- Carries the soft brush rings of a pool robot's roller; the front one also passes the drive from the left wheel to the right.
- Datum: the roller's axis, at mid-length.
- Brush rings: 14 in a row, 310 mm together, bore 37.2 mm, elastic. Each has three key slots 5.1 mm wide, cut to a radius of 19.75 mm.
- End plugs: flange faces at ±155 mm. Each enters 18.5 mm with a diameter of 34.08 mm and has three slots 2.1 mm wide and 1.7 mm deep. Between the slots, three notches, 4.5 mm wide at the flange, run right through the plug and open the core to the water.
- Torque: 3 N m when the right track jams.
- Runs flooded in chlorinated or salt water; must not trap air.
- 80,000 a year.

Every feature runs the full length, so the piece is an extruded PVC profile, sawn square at 310 mm. It needs no mould and no machining, and PVC does not mind pool water.

The tube is 38 mm outside with a 2 mm wall. The rings' 37.2 mm bores stretch over it and grip. Three outer keys, 5 mm wide and 0.7 mm high, stop the rings from turning.

Three inner keys, 2 mm wide and 1.5 mm high, drive the plugs. At 3 N m each takes about 62 N over some 17 mm of length, or 2.4 MPa, so the light press of the plugs carries no torque. The inner keys lie half way between the outer ones, which spreads the thick places around the section. The open bore floods and drains through the notches in the plugs.

CAD program (build123d, mm):

```python
"""Roller core."""

from build123d import *

roller_half = 155.0
core_d = 38.0
core_wall = 2.0


def core_outline():
    """The roller core's section: a tube with three keys outside and three inside."""
    with BuildSketch(mode=Mode.PRIVATE) as section:
        Circle(core_d / 2)
        Circle(core_d / 2 - core_wall, mode=Mode.SUBTRACT)
        with PolarLocations(core_d / 2, 3):
            Rectangle(1.4, 5)
        with PolarLocations(core_d / 2 - core_wall, 3, 60):
            Rectangle(3, 2)
    return section.sketch


with BuildPart() as core:
    extrude(core_outline(), amount=roller_half, both=True)

result = core.part
```
